- Fixed axle for the plastic roller at the top of a robot's track, held at one end only.
- Datum: inner face of the carrying arm; distances outward. The arm is 20 ± 0.7 mm thick, with a 22 mm reamed hole.
- Roller: bore 22, from 29 to 149, turning at about 210 r/min on a water film, with 0.5 mm of float at each end.
- Washers 28 mm across with M8 screws must hold the axle in the arm and the roller on the axle.
- The belt presses with up to 1,750 N at 89.
- Flooded with fresh water and silt.
- Sixty a year.

This is a cantilever, so the section at the arm's outer face decides. The moment there is 1,750 N × 69 mm = 121 N m. With a 21.94 mm pilot, less its 8 mm thread, the stress is 119 MPa; 316 yields near 205 MPa. An 18 mm axle would reach 220 MPa and bend. Stainless also needs no coating under the running roller.

It is turned from bar, with the long journal supported on a centre. The journal is 21.8 mm, which gives the flooded bore 0.2 mm of play. A 32 mm collar fills 8.5 of the 9 mm between arm and roller; it seats against the arm and stops the roller.

The inner end stops 1 mm short of the arm's face. Even the thinnest arm then stands proud of it, so the washer clamps the arm and not the axle. Both ends have M8 threads 20 mm deep.

The model, in build123d:

```python
"""Roller axle. z points outward from the robot's centre plane; the datum, the arm's inner face, is at z = 216."""

import math
from build123d import *

PITCH = {3: 0.5, 4: 0.7, 5: 0.8, 6: 1, 8: 1.25, 10: 1.5, 12: 1.75}  # ISO coarse threads
SLIP = 0.06  # a spigot is this much under its bore
RUN = 0.2  # a journal is this much under its flooded plastic bore
TRACK_T = 305
AXLE_COLLAR = 32
END_FLOAT = 0.5
ROLLER_W = 120
ROLLER_BORE = 22
INNER_T = 216
ARM_THICK = 20


def outline(*corners, plane=Plane.XY):
    """A closed outline. A corner's third value is its chamfer, or its radius if negative."""
    points, edges, ends = [Vector(c[0], c[1]) for c in corners], [], []
    for k, corner in enumerate(corners):
        here, size = points[k], corner[2] if len(corner) > 2 else 0
        back, on = (points[k - 1] - here).normalized(), (points[(k + 1) % len(points)] - here).normalized()
        half = math.acos(max(-1, min(1, back.dot(on)))) / 2
        cut = size if size >= 0 else -size / math.tan(half)
        ends.append((here + back * cut, here + on * cut))
        if size > 0:
            edges.append(Edge.make_line(*ends[-1]))
        elif size < 0:
            edges.append(Edge.make_three_point_arc(ends[-1][0], here + (back + on).normalized() * (size - size / math.sin(half)), ends[-1][1]))
    edges += [Edge.make_line(a[1], b[0]) for a, b in zip(ends, ends[1:] + ends[:1]) if (a[1] - b[0]).length > 1e-6]
    face = Face(Wire(edges))
    return plane * (face if face.normal_at().Z > 0 else -face)


def half_section(*corners):
    """Half the section of a round piece, as (radius, z) corners."""
    return outline(*corners, plane=Plane.XZ)


def tapped(d, depth):
    """A blind tapped hole from z = 0 down, with the drill's run-out under it."""
    core, drilled = (d - PITCH[d]) / 2, depth + 2 * PITCH[d]
    with BuildPart() as hole:
        revolve(half_section((0, 0), (d / 2, 0), (d / 2, -depth), (core, -depth), (core, -drilled), (0, -drilled - 0.6 * core)), Axis.Z)
    return hole.part


FLIP = Rot(180, 0, 0)


def up(z):
    return Pos(0, 0, z)


ROLLER_ENDS = (TRACK_T - ROLLER_W / 2 - END_FLOAT, TRACK_T + ROLLER_W / 2 + END_FLOAT)
ROLLER_AXLE_START = INNER_T + 1  # it ends inside the thinnest plate, so that its washer clamps the arm

r, pilot, collar = (ROLLER_BORE - RUN) / 2, (ROLLER_BORE - SLIP) / 2, INNER_T + ARM_THICK
with BuildPart() as axle:
    revolve(half_section((0, ROLLER_AXLE_START), (pilot, ROLLER_AXLE_START, 1), (pilot, collar), (AXLE_COLLAR / 2, collar, 0.5), (AXLE_COLLAR / 2, ROLLER_ENDS[0], 0.5), (r, ROLLER_ENDS[0]),
                         (r, ROLLER_ENDS[1], 1), (0, ROLLER_ENDS[1])), Axis.Z)
    with Locations(up(ROLLER_ENDS[1]), up(ROLLER_AXLE_START) * FLIP):
        add(tapped(8, 20), mode=Mode.SUBTRACT)

result = axle.part
```
